- This flange passes a robot elbow's torque from its reducer to the next housing, and gives the shaft seal its running surface.
- Datum: the reducer's output face, heights away from the reducer.
- Reducer: a centring boss 32.96 mm across and 1.8 high; eight M6 threads on a 58 mm circle, the first at 22.5°; a 4 mm dowel on the same circle at 0°, standing 5 proud.
- Seal: for a 98 mm shaft, from 1.2 to 6.2.
- Next housing: a socket of 98 mm bore whose mouth is at 6.7 and whose floor is 11.5 deeper. Eight radial M4 countersunk screws, the first at 22.5°, come in 5.5 inside the mouth, under a rubber band that seals them. The joint must keep rain out.
- A wire tube 16.98 mm across passes through the middle and is bonded in; its 20 mm collar, 1.5 thick, bears on the side away from the reducer.
- Torque: 150 N·m in work, up to 355 when the brake slips. Speed up to 180 degrees a second.
- 40 a year, for outdoor use.

Three things must share one axis: the reducer's boss, the seal's surface and the spigot. So spigot, a 33 mm pilot recess and the 17 mm bore are turned in one chucking, from 6061. The dish is turned afterwards.

The outside is 97.9 mm and 18.2 long, so its end lands on the socket's floor. It is hard anodised, because bare aluminium would wear under the lip. A groove 2.1 wide squeezes a 1.5 mm O-ring by a fifth.

The dish, 82 mm across, sinks the M6 heads and leaves a 7 mm plate. At 355 N·m each screw holds 355 / 0.029 / 8 = 1.5 kN by friction, which at 0.15 needs 10 kN of clamping; class 12.9 screws give that. The 8 mm rim takes the radial M4 threads, at 355 / 0.049 / 8 = 0.9 kN each.

The boss already centres the flange, so the dowel gets a radial slot 5 mm long and only clocks it.

CAD program (CadQuery, mm):

```python
"""Medium output flange. The reducer's output face lies at z = -57.3; heights away from the reducer run toward -z."""

import cadquery as cq

GAP = 0.5
LEAD = 0.5
SLIP = 0.1
SLIDE = 0.012
OUTPUT_PIN, OUTPUT_SLOT = 4, 5  # the reducer's pilot centres the output flange; its dowel only clocks it, in a radial slot of this length
CLEAR = {6: 6.6}

# Medium socket
spigot, grip, band, wall, screw, count, cord = 98, 11.5, 11, 8, 4, 8, 1.5

out = 64
seal = (108, 5)
plate = 7
tube = (17, 14)
output_screws = (58, 6, 16, 8)

output = GAP - out + seal[1] + 1.2
dish = output - plate


def flange_profile():
    """Spigot and seal land outside; the dish holds the screw heads; the recess takes the reducer's pilot"""
    r, inner, bore, end = (spigot - SLIP) / 2, spigot / 2 - wall, tube[0] / 2, -out - grip
    recess = bore + 8
    return [
        (inner, end + LEAD), (inner + LEAD, end),
        (r - 0.8, end), (r, end + 0.8),
        (r, output - LEAD), (r - LEAD, output),
        (recess + LEAD, output), (recess, output - LEAD),
        (recess, output - 2),
        (bore + 0.3, output - 2), (bore, output - 2.3),
        (bore, dish),
        (inner, dish),
    ]


def spigot_groove():
    """Just inside the socket's mouth, ahead of the screws; it squeezes the cord by a fifth."""
    wide = 1.4 * cord
    r = spigot / 2 - 0.8 * cord
    return (
        cq.Workplane("XY", origin=(0, 0, -out - 0.7 - wide))
        .circle(r + 2)
        .circle(r)
        .extrude(wide)
    )


def spigot_holes():
    hole = (
        cq.Workplane("YZ", origin=(spigot / 2 - wall - 2, 0, -out - band / 2))
        .circle(screw / 2)
        .extrude(wall + 3)
    )
    return [hole.rotate((0, 0, 0), (0, 0, 1), 360 * (k + 0.5) / count) for k in range(count)]


circle, m, _, output_count = output_screws

flange = (
    cq.Workplane("XZ")
    .polyline(flange_profile())
    .close()
    .revolve(360, (0, 0), (0, 1))
    .cut(spigot_groove())
)

screw_holes = (
    cq.Workplane("XY", origin=(0, 0, dish - 1))
    .polarArray(circle / 2, 180 / output_count, 360, output_count)
    .circle(CLEAR[m] / 2)
    .extrude(plate + 2)
)
flange = flange.cut(screw_holes)

for hole in spigot_holes():
    flange = flange.cut(hole)

flange_slot = (
    cq.Workplane("XY", origin=(circle / 2, 0, dish - 1))
    .slot2D(OUTPUT_SLOT, OUTPUT_PIN + SLIDE)
    .extrude(plate + 2)
)

result = flange.cut(flange_slot)
```
